- A forklift's fork frame, with forks and load, hangs by this piece on a slide; frame and piece move sideways along it together, by 100 mm either way.
- Datum: the frame's rear face, and the top of the slide; mm.
- The frame is a 20 thick plate, and this piece joins its rear face. The two forks' inner edges are at ±207.
- The slide is a bar with plastic caps, 42 thick in all, starting 0.5 behind the frame. The caps reach 30 down.
- Above, the forks' own hooks come down to 33 over the slide.
- Behind, an arm stands 66.5 from the frame.
- Load: 16.5 kN down, and 35 kN pulling forward against the slide's rear face.
- Indoors, dust; greased slide.
- One per truck, so 150 a year.

One long hook does two jobs. At 440 mm it carries the frame, and it reaches 13 mm past both forks' inner edges, so it stiffens the 20 mm plate between them. Separate short hooks would leave that plate to bend alone.

It is sawn from S355 bar, and the throat is milled. The throat is 43 mm wide, which gives the 42 mm slide 0.5 mm on each side. The web above is 24 mm thick: with a 6 mm weld fillet on top, 3 mm remain under the forks' hooks. The rear lip is 15 mm thick and 24 deep, and the whole ends 58 mm behind the frame, 8.5 mm short of the arm.

Both loads bend the web's root the same way, about 1.2 kN m over 42,200 mm³, or 28 MPa on average; the ends see more at full shift. An 8 mm bevel at the throat's corner takes a groove weld that can be dressed flush, so the slide passes it.

The model, in CadQuery:

```python
"""Top hook."""

import cadquery as cq

CAP_WALL = 6
CAP_H = 30
BAR_T = 30
SLIDER_WEB = 24
SLIDER_D = 58
SLIDER_BEVEL = 8
SLIDE_PLAY = 0.5
TOP_HOOK_W = 440  # in one length, it backs the frame's top bar from fork to fork

SLIDER_THROAT = BAR_T + 2 * (CAP_WALL + SLIDE_PLAY)

result = (
    cq.Workplane("YZ")
    .moveTo(SLIDER_THROAT, 0)
    .lineTo(SLIDER_THROAT, CAP_WALL - CAP_H)
    .lineTo(SLIDER_D, CAP_WALL - CAP_H)
    .lineTo(SLIDER_D, SLIDER_WEB)
    .lineTo(0, SLIDER_WEB)
    .lineTo(0, SLIDER_BEVEL)
    .lineTo(SLIDER_BEVEL, 0)  # for a groove weld, dressed flush; fillets of 6 on the other sides
    .close()
    .extrude(TOP_HOOK_W / 2, both=True)
)
```
